Two gears in a miniature gearbox turn freely on one fixed axle. Distances run from the front plate's outer face. The front plate fills 0 to 0.8 mm and the rear plate 8.2 to 9 mm; both are brass and can be drilled to suit. Nothing supports the axle between them. The gears have 0.9 mm bores, and the front one puts up to 28 N sideways on the axle, centred at 2.05 mm, and 88 N for a moment if the output is blocked. A motor with a flat front face is screwed against the rear plate, so nothing may stand out there. The axle must neither turn nor creep out. Gears run in grease at up to about 2,300 rpm; 100,000 axles a year.

With the plates as plain supports 7.4 mm apart, 28 N at 1.25 mm from one of them bends the pin with 28 × 1.25 × 6.15 / 7.4 = 29 N mm. At 0.865 mm diameter that is about 460 MPa, and 1,440 MPa at 88 N, which takes a hardened steel such as 100Cr6. Hardness also resists wear under the gears, which keep 0.035 mm of running clearance.

The pin is headed from wire, hardened and ground. It is 9 mm long, flush with both outer faces, and 0.015 mm over its 0.85 mm holes, so it is pressed into both plates and can't turn.

Its rear end is a small countersunk head, 1.15 mm across. The head stops it from moving forward, and the motor's face shuts it in from behind, so it stays put even if the press fit relaxes. A 0.1 mm chamfer leads the tip into the front plate.

The part in CadQuery (millimetres):

```python
"""Long pin."""

import cadquery as cq

PLATE_T = 0.8
FRONT_BAY = 4.3
REAR_BAY = 2.3
MIDDLE_H = PLATE_T + FRONT_BAY
REAR_H = MIDDLE_H + PLATE_T + REAR_BAY
GEARBOX_L = REAR_H + PLATE_T
LEAD_IN = 0.1
LONG_PIN_HOLE = 0.85  # the long pin is pressed into the rear and the front plate
PIN_PRESS = 0.015
PIN_HEAD = 0.3  # wider than its hole: the pin's head lies in a countersink of the rear plate, shut in by the motor's face
hole = LONG_PIN_HOLE
length = GEARBOX_L

shank, head = (hole + PIN_PRESS) / 2, (hole + PIN_HEAD) / 2
rod = (
    cq.Workplane("XZ")
    .polyline(
        [
            (0, 0),
            (shank - LEAD_IN, 0),
            (shank, LEAD_IN),
            (shank, length - (head - shank)),
            (head, length),
            (0, length),
        ]
    )
    .close()
    .revolve(360, (0, 0, 0), (0, 1, 0))
)

result = rod
```
